Two contacts bring charging current, 2 A at 12.6 V, into a sealed underwater pod. Datum: the floor of the charging socket, positive into the pod.

The floor is 2.5 mm thick with a 2.6 mm hole for each contact, 7.3 mm apart. The socket's mouth is at -12 mm. The adapter's plug grips a round contact of 2.4 mm and pushes on it each time it goes in. Behind the floor, resin is cast round the contact up to 6.2 mm; it must not run out through the hole before it sets. A 20 AWG wire, 1.7 mm over its insulation, is soldered on beforehand and goes through the hole first, from outside. The outer end is wetted by pool water. We need 100,000 a year.

A round stepped pin at 100,000 a year is quickest headed from wire. Brass forms and solders well; nickel plating protects the wet end and gives a clean contact. At 2 A the 2.4 mm shank carries 2 / 4.5 = 0.44 A/mm², so heat is no issue.

The tip ends at -10.2 mm, inside the socket's mouth, and is tapered to lead the plug on. A collar, 4.2 mm across and 1 mm thick, sits on the socket's floor and takes the push of the plug, so neither press fit nor resin has to.

Behind it a knurled seat, 2.7 mm across and 2.1 mm long, is pressed into the 2.6 mm hole. It holds the pin and closes the hole against the liquid resin. The tail runs on to 10 mm, clear of the resin, and ends in a solder cup of 1.3 mm bore, 3 mm deep. No section behind the collar is wider than the knurl, so wire and tail pass through first.

CAD program (build123d, mm):

```python
"""Charging pin, drawn with the socket's floor at z = SOCKET_Z and +z into the pod. Its lead is soldered into the cup on the bench and threaded in ahead of it. The pressed knurl holds the pin and shuts its hole for the potting."""

import math
from build123d import *

WALL = 2.5
SOCKET_Z = 12.5
CONTACT_D = 2.4
CONTACT_TIP = 2.3
CONTACT_TAIL = 22.5
CONTACT_KNURL_D = 2.7
CONTACT_KNURL_L = 2.1
CUP_D = 1.3
CUP_L = 3
VIA = "via"


def figure(points, plane=Plane.XY):
    """A face through corners (u, v) or (u, v, radius); (u, v, VIA) is a point on an arc between its neighbours."""
    if sum(p[0] * q[1] - q[0] * p[1] for p, q in zip(points, [*points[1:], points[0]])) < 0:
        points = points[::-1]
    runs = []
    for k, p in enumerate(points):
        here, before, after = (Vector(*q[:2]) for q in (p, points[k - 1], points[(k + 1) % len(points)]))
        if len(p) == 2 or not p[2]:
            runs.append([here])
        elif p[2] == VIA:
            runs.append([before, here, after])
        else:
            a, b = (before - here).normalized(), (after - here).normalized()
            half = math.acos(a.dot(b)) / 2
            reach, sag = p[2] / math.tan(half), p[2] / math.sin(half) - p[2]
            runs.append([here + a * reach, here + (a + b).normalized() * sag, here + b * reach])
    edges = []
    for run, following in zip(runs, runs[1:] + runs[:1]):
        if len(run) == 3:
            edges.append(Edge.make_three_point_arc(*run))
        if (run[-1] - following[0]).length > 1e-6:
            edges.append(Edge.make_line(run[-1], following[0]))
    return plane * Face(Wire(edges))


def section(points):
    """A half section (r, z) to revolve about z."""
    return figure(points, Plane.XZ)


CONTACT_LINE = [(0, CONTACT_TIP), (0.6, CONTACT_TIP), (1, CONTACT_TIP + 0.3), (CONTACT_D / 2, CONTACT_TIP + 0.9), (CONTACT_D / 2, SOCKET_Z - 1),
                (2.1, SOCKET_Z - 1), (2.1, SOCKET_Z), (CONTACT_KNURL_D / 2, SOCKET_Z), (CONTACT_KNURL_D / 2, SOCKET_Z + CONTACT_KNURL_L),
                (CONTACT_D / 2, SOCKET_Z + WALL), (CONTACT_D / 2, CONTACT_TAIL), (CUP_D / 2, CONTACT_TAIL), (CUP_D / 2, CONTACT_TAIL - CUP_L),
                (0, CONTACT_TAIL - CUP_L)]

with BuildPart() as pin:
    revolve(section(CONTACT_LINE), Axis.Z)

result = pin.part
```
